A small steel roof plate, 8 mm thick, sits above the connector housing of a robot, and two spacers hold it there. The plate's underside must be 70 mm above the housing's top, which is 2 mm mild steel sheet. Through each spacer runs an M6 × 90 screw from the plate to a nut under the sheet, tightened to about 4 kN. Apart from that clamping force the spacers see only the plate's 0.3 kg and the odd knock, in oily air. At two a robot we use 600 a year.

The thin sheet sets the diameter. With a 7 mm bore and 14 mm outside, the end face has 115 mm², and 4 kN presses on the sheet with 35 MPa. A 10 mm post would have only 40 mm², press with 100 MPa and stand on a narrower foot when the roof is knocked.

The post is a plain tube 70 mm long in S235. The outside stays as the 14 mm bar comes, so the lathe only drills, faces and parts off. The bore gives the M6 screw 0.5 mm all round, which is enough to line up plate and sheet. Screw length checks out: 8 + 70 + 2 mm leaves 10 mm for the nut.

The part in CadQuery (millimetres):

```python
"""Roof post."""

import cadquery as cq

POST_TOP = 270
BOX_T = 2
BOX_TOP = POST_TOP + BOX_T
ROOF_Z = 342

result = cq.Workplane("XY").circle(14 / 2).circle(7 / 2).extrude(ROOF_Z - BOX_TOP)
```
